A lifting boom on a wheelchair arm needs a cover for its front half, from the hub to the tip. Datum: the lift axis at the hub's front face, x along the boom, y up, z into the depth.

The other half meets it at z = 15, and the fixed hub cover behind is 86 mm across. The boom's spar has its face at z = 10, with 3.4 mm holes at (70, −6), (150, −4) and (225, −2). A levelling rod, 7 mm wide with 11 mm eyes, lies from z = 6.5 to 9.5; its ends circle x = 0 and x = 270 at 10 mm radius, 50.5° each side of upright, and up to about 350 N pushes it endwise. A 5 mm pin end at x = 270 reaches z = 3.5. Inside the hub a fixed bracket starts at z = 3, and near the axis at 1.9. With the boom 43° down, an oval column, 62 mm wide and 55 mm deep, stands under the hub; its middle is at z = 30 and 6.6 mm off the lift axis, away from the boom. Trim inlays, a ring 72.6 mm across and a disc inside it, reach back to z = 1.3 in the hub's face; on the arm a strip, 0.85 mm thick and flush, covers the top from x = 55 to 235, down to about y = 8. Drips only; 200 a year.

The shell is long, curved and lightly loaded, so it is sintered in PA12, standing on end in the chamber, and painted.

The arm's wall is 1.9 mm and the hub's rim 1.7; behind the trim 1.0 mm is left on the arm and 1.15 mm in the hub's face. The middle of that face is open, 51 mm across, since the bracket comes forward to z = 1.9 there; only the disc closes it. The root is hollowed where the column comes at the low stop. A 0.9 mm lip reaches 2.5 mm past the seam where drips would enter, round the hub and along the arm's top as far as x = 250. Beyond that the rod's eye needs the room, and only the close seam keeps drips out.

The rod is slender and could bow away from the spar when pushed. Three ribs, at x = 90, 180 and 250, stand 0.4 mm off its face and stop that. At the tip a curved relief gives the rod's eye 0.4 mm of room over its whole swing. It is open toward the seam, so the shell still slides straight on. A 9 mm hole clears the pin end.

Three 8.4 mm bosses meet the spar at its holes and take heat-set M3 inserts in bores 5 mm deep. The front stays free of screws.

The part in build123d (millimetres):

```python
"""Near boom shell."""

import functools
import math
from bisect import bisect
from itertools import accumulate
from build123d import *

CENTRE = [(0, 0)]
WALL = 1.7  # sintered covers
TRIM, TRIM_GAP, TAPE = 0.85, 0.3, 0.05  # trim inlays: thickness, gap round them, adhesive under them


def ring_of(radius, count, first, z):
    return [(radius * math.cos(a), radius * math.sin(a), z) for a in (math.radians(first + 360 * k / count) for k in range(count))]


def polar(radius, angle, z=0):
    return ring_of(radius, 1, angle, z)[0]


HUB_FACE = 30
BOOM = 270
LIFT_LOW, LIFT_HIGH, OVERRUN = -40, 55, 3  # from level; the hard stops lie beyond
LAP_REACH = 2.5
LAP_PLAY = 0.25
HUB_R = 43
HUB_EDGE = 5
BARREL_END = 31
RING_OUT, RING_IN, FACE_T = 36.3, 29.5, 1.3
BARREL_FRONT, BARREL_ROOM, SHELL_SEAM, RIM_GAP = 0.3, 2.5, 15, 0.05  # the boom's shells brace each other rim to rim, and give what their bosses stray
CRANK = 10
CRANK_EYE = 4.3
ROD_Z = 6.5
ROD_GUIDES = (90, 180, 250)
ROD_EYE, ROD_PLAY = 5.5, 0.4  # the radius of the rod's eyes, and the rod's room in the near shell
CRANK_SWING = (LIFT_HIGH - LIFT_LOW) / 2 + OVERRUN  # each way from square to the boom, to the hard stops
BOOM_ROWS = [(0, 2, 30.5, -29, 41.5, 2.4, 4, 5), (41, 2, 30.5, -25, 36, 2.4, 4, 5), (83, 2, 30.3, -21, 31, 2.5, 4, 5), (130, 2, 29.5, -16.7, 27, 2.7, 4, 5),
             (175, 2, 28.5, -13, 23, 3.1, 4, 5), (210, 2, 28, -11, 20.5, 3.5, 4, 5), (240, 2, 27.5, -10.6, 18.7, 3.9, 4, 5), (295, 2, 27, -10.6, 16.8, 4, 4, 5)]
NOSE, NOSE_LEAN, NOSE_EDGE, BOOM_WALL = 284, 10, 2, 1.9
STRIP = [(55, 45), (55, 33), (77, 9.5), (226, 7.5), (235, 16), (235, 45)]  # the strip from the side
TIP_EYE = 9
TIP_SEAM = (257, 15, 0.5, 0.4)  # a fine seam runs round the boom behind its tip: where it crosses the axis, its lean, width and depth
BOOM_LAP, BOOM_LAP_T, BARREL_REBATE = (20, 250), 0.9, 0.6  # the near shell laps inside the far one, round the barrel and along the arm's top: under the arm the lip ends at the first x, on top at the second; the far shell's barrel is rebated for it
HOLLOW = (6.6, 31.6, 28.2)
SPAR_FRONT = 10
BOOM_SPOTS = [(70, -6), (150, -4), (225, -2)]  # the shells' screws, from the far side


def posts(spots, d, low, high, on=Plane.XY, mode=Mode.ADD):
    """Round bars at spots of a plane, in the piece that is being built."""
    with Locations(*[on.location * Pos(x, y, (low + high) / 2) for x, y in spots]):
        Cylinder(d / 2, abs(high - low), mode=mode)


def bores(spots, d, low, high, on=Plane.XY):
    posts(spots, d, low, high, on, Mode.SUBTRACT)


def block(x0, x1, y0, y1, z0, z1, mode=Mode.ADD):
    with Locations(((x0 + x1) / 2, (y0 + y1) / 2, (z0 + z1) / 2)):
        Box(abs(x1 - x0), abs(y1 - y0), abs(z1 - z0), mode=mode)


def skin_section(x, y0, y1, z0, z1, above, below, mid):
    """One closed outline of a skin; 2 is an ellipse, 4 nearly square."""
    fine = []
    for t in (2 * math.pi * k / 720 for k in range(721)):
        power, high = (2 / above, z1 - mid) if math.sin(t) >= 0 else (2 / below, z0 - mid)
        fine.append(Vector(x, (y0 + y1) / 2 + (y1 - y0) / 2 * math.copysign(abs(math.cos(t)) ** power, math.cos(t)), mid + high * abs(math.sin(t)) ** power))
    run = [0, *accumulate((b - a).length for a, b in zip(fine, fine[1:]))]
    spots = [(bisect(run, s := run[-1] * (k + 0.3) / 28) - 1, s) for k in range(28)]
    points = [fine[i] + (fine[i + 1] - fine[i]) * ((s - run[i]) / (run[i + 1] - run[i])) for i, s in spots]
    return Wire([Edge.make_spline(points, periodic=True, parameters=list(range(29)))])


def skin(rows, on, inset=0, count=12):
    """A smooth solid through rows, resampled at even steps; inset gives the room inside a wall."""
    rates = [[(v - u) / (b[0] - a[0]) for u, v in zip(a, b)] for a, b in zip(rows, rows[1:])]
    slopes = [rates[0], *([2 * p * q / (p + q) if p * q > 0 else 0 for p, q in zip(a, b)] for a, b in zip(rates, rates[1:])), rates[-1]]
    sections = []
    for x in (rows[0][0] + (rows[-1][0] - rows[0][0]) * i / (count - 1) for i in range(count)):
        k = min(bisect([r[0] for r in rows], x), len(rows) - 1) - 1
        h = rows[k + 1][0] - rows[k][0]
        t = (x - rows[k][0]) / h
        r = [(1 + 2 * t) * (1 - t) ** 2 * a + t * (1 - t) ** 2 * h * p + t * t * (3 - 2 * t) * b + t * t * (t - 1) * h * q for a, b, p, q in zip(rows[k], rows[k + 1], slopes[k], slopes[k + 1])]
        sections.append(on * skin_section(x, r[1] + inset, r[2] - inset, r[3] + inset, r[4] - inset, *r[5:]))
    return Solid.make_loft(sections)


ALONG = Plane(origin=(0, 0, 0), x_dir=(1, 0, 0), z_dir=(0, 1, 0))  # the boom's rows: across is -z, so they are mirrored into it


@functools.cache
def boom_skin(inset=0):
    rows = [(x, -z1, -z0, *rest) for x, z0, z1, *rest in BOOM_ROWS]
    nose = Plane((NOSE - inset, 0, 0), z_dir=polar(1, 180 - NOSE_LEAN))
    body = skin(rows, ALONG, inset).split(nose)
    return body if inset else body.fillet(NOSE_EDGE, body.faces().filter_by(GeomType.PLANE).sort_by(Axis.X)[-1].edges())


def barrel(r, front, back, edge):
    with BuildSketch(Plane.XZ.rotated((0, 0, 180))) as half:
        with Locations((0, front)):
            Rectangle(r, back - front, align=Align.MIN)
        fillet(half.vertices().group_by(Axis.Y)[0].sort_by(Axis.X)[-1], edge)
    return half.sketch


def strip_zone(play=0):
    with BuildSketch() as zone:
        Polygon(*STRIP, align=None)
        fillet(zone.vertices().filter_by_position(Axis.Y, 0, 20), 9)
        if play:
            offset(amount=play)
    return Solid.extrude(zone.face(), (0, 0, 2 * BARREL_END))


def hollow(more=0):
    """The column's shoulder as the boom meets it at the low stop."""
    middle, long, wide = HOLLOW
    with BuildPart() as shoulder:
        with BuildSketch(Plane.XZ.rotated((0, 0, OVERRUN - LIFT_LOW))):
            with Locations((-middle, HUB_FACE)):
                Ellipse(long + more, wide + more)
        extrude(amount=2 * HUB_R)
    return shoulder.part


def tip_seam():
    x, lean, wide, deep = TIP_SEAM
    with BuildPart() as groove:
        with Locations(Pos(x, 0, 0) * Rot(0, 0, -lean)):
            Box(wide, 2 * HUB_R, 2 * HUB_R)
        add(boom_skin(deep), mode=Mode.SUBTRACT)
    return groove.part


@functools.cache
def boom_wall():
    """Both shells as one: the tapered arm runs into the barrel that turns with it."""
    with BuildPart() as wall:
        add(boom_skin() - hollow())
        revolve(barrel(HUB_R, BARREL_FRONT, BARREL_END, HUB_EDGE), axis=Axis.Z)
        add(boom_skin(BOOM_WALL) - hollow(WALL), mode=Mode.SUBTRACT)
        revolve(barrel(HUB_R - WALL, BARREL_ROOM, BARREL_END, 1.5), axis=Axis.Z, mode=Mode.SUBTRACT)
        add(strip_zone(TRIM_GAP) - boom_skin(TRIM + TAPE), mode=Mode.SUBTRACT)
        add(tip_seam(), mode=Mode.SUBTRACT)
    return wall.part


def boom_room(inset):
    """The inside of arm and barrel, so far from the wall."""
    with BuildPart() as room:
        add(boom_skin(BOOM_WALL + inset))
        posts(CENTRE, 2 * (HUB_R - WALL + BARREL_REBATE - inset), 0, BARREL_END)
    return room.part


def boom_lap():
    """A lip on the near shell, behind the seam: it keeps drips out of the hub and the arm."""
    seam, (under, end) = SHELL_SEAM - RIM_GAP, BOOM_LAP
    with BuildPart() as lap:
        add(boom_room(LAP_PLAY))
        block(-HUB_R, end, -HUB_R, HUB_R, seam, seam + LAP_REACH, Mode.INTERSECT)
        with BuildPart():
            add(boom_room(-0.5))
            block(-HUB_R, end, -HUB_R, HUB_R, seam - LAP_REACH, seam, Mode.INTERSECT)
        add(boom_room(LAP_PLAY + BOOM_LAP_T), mode=Mode.SUBTRACT)
        block(under, BOOM, 0, -HUB_R, 0, BARREL_END, Mode.SUBTRACT)
    return lap.part


def boom_bosses(low, high):
    with BuildPart() as bosses:
        posts(BOOM_SPOTS, 8.4, low, high)
        add(boom_skin(BOOM_WALL * 0.6), mode=Mode.INTERSECT)
    return bosses.part


def eye_relief():
    """Inside the near shell's tip: the rod's eye swings in it from stop to stop. It is open to the seam, so the shell slides on"""
    with BuildPart() as relief:
        with BuildSketch(Plane((BOOM, 0, ROD_Z - ROD_PLAY))):
            SlotArc(Edge.make_circle(CRANK, start_angle=90 - CRANK_SWING, end_angle=90 + CRANK_SWING), 2 * (ROD_EYE + ROD_PLAY))
        extrude(amount=SHELL_SEAM)
        fillet(relief.edges().group_by(Axis.Z)[0], ROD_PLAY)
    return relief.part


CRANK_R = CRANK + CRANK_EYE

with BuildPart() as guides:  # they keep the levelling rod from buckling away from the spar
    for x in ROD_GUIDES:
        block(x - 1, x + 1, 0, CRANK_R, 0, ROD_Z - ROD_PLAY)
    add(boom_skin(BOOM_WALL * 0.6), mode=Mode.INTERSECT)
with BuildPart() as shell:
    add(boom_wall())
    split(bisect_by=Plane.XY.offset(SHELL_SEAM - RIM_GAP), keep=Keep.BOTTOM)
    add(boom_lap())
    add(boom_bosses(0, SPAR_FRONT))
    add(guides.part)
    add(eye_relief(), mode=Mode.SUBTRACT)
    bores(BOOM_SPOTS, 4, SPAR_FRONT - 5, SPAR_FRONT)  # for M3 heat-set inserts
    bores(CENTRE, 2 * (RING_OUT + TRIM_GAP), 0, FACE_T + TAPE)  # bed of the ring and the disc
    bores(CENTRE, 2 * RING_IN - 8, 0, BARREL_ROOM)
    bores([(BOOM, 0)], TIP_EYE, 0, ROD_Z)

result = shell.part
```
